Closing the lower end of a vertical screw axis, this plate steadies the ball screw through a 6 x 19 x 6 mm ball bearing on its journal. The screw is held axially at the top, and steel screw and aluminium body, 271 mm long, warm up by 30 K. From the screw's axis in the body's end face: the body is 96 mm wide, from 41 mm behind to 12 mm ahead, with M4 threads 43.5 mm either side at 36.8 and 7 mm behind, and two 4 mm dowels that stand out 6 mm, 35.5 mm either side at 37 behind. A cover 80 mm wide is screwed on in front with two M3 screws, 22 mm ahead, 19.5 mm either side and 4 mm below the end face. A stop post with M4 stud stands at 29 mm to the right and 5 behind, and the slide can press on it with 400 N. We need 300 a year.

The bearing may guide but not clamp. Aluminium grows more than steel by 11.5 x 10⁻⁶ x 271 x 30 = 0.09 mm, so the seat is 7 mm deep for a 6 mm bearing, which can slide 0.5 mm either way. Its bore is 19.02 mm. A 1 mm lip with a 15 mm hole remains below.

The plate is milled from 6061, 8 mm thick, and bored in the same set-up as its dowel holes, since these place the bearing under the upper one. One dowel has a round hole and the other a slot, so the pair does not fight over its pitch. The outline follows the body and tapers to the cover's 80 mm.

The stop post stands only 15 mm from a screw. 400 N there bends a 25 mm wide strip of the plate with about 22 MPa. If that one M4 screw took it all, it would see 46 MPa.

The model, in CadQuery:

```python
"""Z foot plate. Origin on the screw's axis, in the end of the Z body."""

import cadquery as cq

PITCH = {3: 0.5, 4: 0.7, 5: 0.8, 6: 1, 10: 1.5}
CLEAR = {3: 3.4, 4: 4.5, 5: 5.5, 6: 6.6}
PIN_SLIP = 4.02
PIN_SLOT = 4.6  # where a pair of small dowels is pressed into an extrusion, the second enters a slot
END_PIN = (35.5, 4)
MODULE_W = 96
MODULE_H = 53
PORT_Y = 43.5
PORT_Z = (4.2, 34)
COVER_W = 80
COVER_Z = 63
COVER_SCREW = 19.5
SCREW_Z = 41
FOOT_BEARING = (6, 19, 6, 10.2)
FOOT_FLOAT = 0.5  # the foot bearing slides this far either way in its seat
Z_STOP = (-29, 36)
FOOT_PLATE_T = 8


def both(*values):
    return [side * value for value in values for side in (-1, 1)]


def mirrored(half):
    """The corners of a section that is symmetric about a = 0."""
    return half + [(-a, b) for a, b in half[::-1]]


def tapped(size, depth):
    """A blind tapped hole along +Y from the origin, drilled three pitches deeper than the thread."""
    drill = size - PITCH[size]
    end = depth + 3 * PITCH[size]
    return (
        cq.Workplane("XY")
        .polyline([
            (0, 0),
            (size / 2, 0),
            (size / 2, depth),
            (drill / 2, depth),
            (drill / 2, end),
            (0, end + 0.3 * drill),
        ])
        .close()
        .revolve(360, (0, 0, 0), (0, 1, 0))
    )


END_PORTS = [(x, SCREW_Z - z) for x in both(PORT_Y) for z in PORT_Z]
PLATE_PINS = [(x, SCREW_Z - END_PIN[1]) for x in both(END_PIN[0])]

front, edge = SCREW_Z - COVER_Z, SCREW_Z - MODULE_H
plate = (
    cq.Workplane("XY")
    .polyline(mirrored([(MODULE_W / 2, SCREW_Z), (MODULE_W / 2, edge), (COVER_W / 2, front)]))
    .close()
    .extrude(-FOOT_PLATE_T)
    .edges("|Z")
    .fillet(1)
)

# floating seat
plate = (
    plate.pushPoints([(0, 0)])
    .hole(15)
    .pushPoints([(0, 0)])
    .cskHole(FOOT_BEARING[1] + 0.02, FOOT_BEARING[1] + 1, 90, depth=FOOT_BEARING[2] + 2 * FOOT_FLOAT)
)

plate = (
    plate.pushPoints(END_PORTS)
    .hole(CLEAR[4])
    .pushPoints(PLATE_PINS[:1])
    .cskHole(PIN_SLIP, PIN_SLIP + 0.6, 90)
)

# Takes the second small dowel of a pair closely across, and with play toward the first.
x, y = PLATE_PINS[1]
plate = (
    plate.pushPoints([(x, y)])
    .slot2D(PIN_SLOT, PIN_SLIP)
    .cutBlind(-FOOT_PLATE_T)
    .edges(cq.selectors.BoxSelector((x - 2.5, y - 2.5, -0.1), (x + 2.5, y + 2.5, 0.1)))
    .chamfer(0.3)
)

plate = plate.pushPoints([(-Z_STOP[0], SCREW_Z - Z_STOP[1])]).hole(4)

for x in both(COVER_SCREW):
    plate = plate.cut(tapped(3, 7).translate((x, front, -FOOT_PLATE_T / 2)))

result = plate
```
